The outer side of a mower's drive wheel needs a cover that hides the axle nut and keeps grass out. Datum: the wheel's axis and its outer rim face, outward positive.

- The rim face starts at 93 mm radius. A soft tread surrounds the cover from 98.2 mm radius.
- Behind the rim are four windows, 90 degrees apart and 12 mm wide. Their catching edge lies at -9, at 92.9 mm radius. They are open toward the mower.
- The shaft's end stands at +1.5 on the axis.
- Nothing may stand out beyond +8.5, the mower's width limit of 385 mm.
- It goes on by hand without tools and must come off for service.
- Sun, rain, kicks, and scraping along edging stones.
- Yearly need: 300,000.

ASA keeps its colour in the sun and is tough enough for snap hooks. The cover is a shallow dome 195.6 mm across with a 2.2 mm wall. Its edge rests on the rim face, just inside the tread, so a kick goes into the wheel and not into the hooks.

Four hooks, each 10 mm wide, reach back through the rim. Their barbs catch behind the windows' edges with 0.1 mm of play and overlap them by 0.7 mm. Each hook bends inward by 0.8 mm on the way in, as the corners of its straight barb meet the round rim first. The barbs' backs are square, so the cover can't be pulled off: for service, a screwdriver presses them inward through the windows from behind. The barbs are undercut, so the mould has a slide under each one.

The centre is raised to +8.5, which leaves almost 5 mm between its inside and the end of the shaft. A five-pointed star is sunk into the dome round it. The corners inside the dome are rounded with half the wall.

CAD program (FreeCAD, mm):

```python
"""Wheel cover. z points outward from the middle of the tread; the outer rim face, the brief's datum, lies at z = 14."""

import math
import FreeCAD as App
import Part
from FreeCAD import Vector

ROOT_R = 0.8  # at the root of a rib or boss; between two walls the radius is half the wall
TREAD_HALF = 18
LUG_PHASE = 12
DISH_R = 96
CAP_R, CAP_CENTRE_R, STAR_TIP_R, STAR_ROOT_R, STAR_ANGLES = 97.8, 30.5, 85, 54, (0, 19, 25)
STAR_PHASE, CAP_WALL = 69, 2.2
O, X, Z = Vector(0, 0, 0), Vector(1, 0, 0), Vector(0, 0, 1)


def slope(angle):
    return math.tan(math.radians(angle))


def polar(r, angle):
    return (r * math.cos(math.radians(angle)), r * math.sin(math.radians(angle)))


def outline(points, radii=0):
    """A closed polygon in the XY plane with rounded corners."""
    radii = radii if isinstance(radii, (list, tuple)) else [radii] * len(points)
    points, corners = [Vector(p[0], p[1], 0) for p in points], []
    for k, (p, r) in enumerate(zip(points, radii)):
        a, b = (points[k - 1] - p).normalize(), (points[(k + 1) % len(points)] - p).normalize()
        half = a.getAngle(b) / 2
        corners.append((p + a * (r / math.tan(half)), p + (a + b).normalize() * (r / math.sin(half) - r), p + b * (r / math.tan(half))) if r else (p, p, p))
    edges = []
    for k, corner in enumerate(corners):
        if radii[k]:
            edges.append(Part.Arc(*corner).toShape())
        edges.append(Part.LineSegment(corner[2], corners[(k + 1) % len(corners)][0]).toShape())
    return Part.Wire(edges)


def widened(points, by):
    """A polygon that runs anticlockwise, with each side moved outward."""
    points = [Vector(p[0], p[1], 0) for p in points]
    normals = [(b - a).cross(Z).normalize() for a, b in zip(points, points[1:] + points[:1])]
    return [p + (m + n) * (by / (1 + m.dot(n))) for p, m, n in zip(points, normals[-1:] + normals, normals)]


def inside_corners(part):
    """The edges at which two faces of a part meet in a sharp inside corner."""
    found = []
    for edge in part.Edges:
        faces = part.ancestorsOfType(edge, Part.Face)
        if len(faces) != 2:
            continue
        p = edge.valueAt((edge.FirstParameter + edge.LastParameter) / 2)
        m, n = [face.normalAt(*face.Surface.parameter(p)) for face in faces]
        # just behind one face and in front of the other there is material only at an inside corner
        if m.cross(n).Length > 0.5 and part.isInside(p + (m - n) * 0.05, 1e-6, False):
            found.append(edge)
    return found


WHEEL_SEAT = TREAD_HALF - 4
CAP_HOOKS = range(0, 360, 90)


def cap_body(depth):
    """The wheel cover's dome with its sunken star and raised centre, depth under its face."""
    def dome(edge, middle, foot):
        top, rim = Vector(0, 0, middle - depth), Vector(CAP_R - depth, 0, edge - depth)
        arc = Part.Arc(top, Vector(CAP_R / 2, 0, middle - (middle - edge) / 4 - depth), rim).toShape()
        sides = Part.makePolygon([rim, Vector(CAP_R - depth + 0.1, 0, foot), Vector(0, 0, foot), top])
        return Part.Face(Part.Wire([arc] + sides.Edges)).revolve(O, Z, 360)
    points = [polar(r, -72 * k - a - STAR_PHASE + LUG_PHASE) for k in range(5) for r, a in zip((STAR_TIP_R, STAR_TIP_R - 1, STAR_ROOT_R), STAR_ANGLES)][::-1]
    levels = [(TREAD_HALF + 6, 4.5 + depth * 0.45), (WHEEL_SEAT - 2, -8.5 + depth * 0.45)]
    star = Part.makeLoft([outline(widened(points, grow), 3).translated(Vector(0, 0, z - depth)) for z, grow in levels], True, True)
    centre_r, height = CAP_CENTRE_R + 0.5 - depth, TREAD_HALF + 4.5 - WHEEL_SEAT - depth
    centre = Part.makeCone(centre_r, centre_r - height * slope(4), height, Vector(0, 0, WHEEL_SEAT))
    return dome(TREAD_HALF + 0.3, TREAD_HALF + 4.4, WHEEL_SEAT - 5 - depth).cut(star.cut(dome(WHEEL_SEAT - 0.5, TREAD_HALF + 3, 0))).fuse(centre)


def make_wheel_cover():
    r = DISH_R - 3.7
    hook = outline([(r - 2.1, TREAD_HALF - 0.5), (r - 1.9, 1.5), (r, 1.5), (r + 1.3, 4.3), (r + 1.3, 4.9), (r + 0.1, 4.9), (r + 0.2, WHEEL_SEAT), (CAP_R - 1.5, WHEEL_SEAT), (CAP_R - 1.5, TREAD_HALF - 0.5)],
                   [0, 0, 0, 0, 0, 0, 0.5, 0, 0])
    hook = Part.Face(hook.rotated(O, X, 90).translated(Vector(0, -5, 0))).extrude(Vector(0, 10, 0))

    cover = cap_body(0).cut(cap_body(CAP_WALL))
    cover = cover.makeFillet(CAP_WALL / 2, inside_corners(cover))
    cover = cover.cut(Part.makeCylinder(CAP_R + 2, WHEEL_SEAT).cut(Part.makeCylinder(DISH_R - 2, WHEEL_SEAT)))
    cover = cover.fuse([hook.rotated(O, Z, angle) for angle in CAP_HOOKS]).removeSplitter()

    # the roots of the hooks' inner faces, under the dome
    roots = []
    for edge in cover.Edges:
        c = edge.CenterOfMass
        if r - 2.8 < math.hypot(c.x, c.y) < r - 1 and WHEEL_SEAT + 1 < c.z < TREAD_HALF - 0.6:
            roots.append(edge)
    return cover.makeFillet(ROOT_R, roots)


result = make_wheel_cover()
Part.show(result)
```
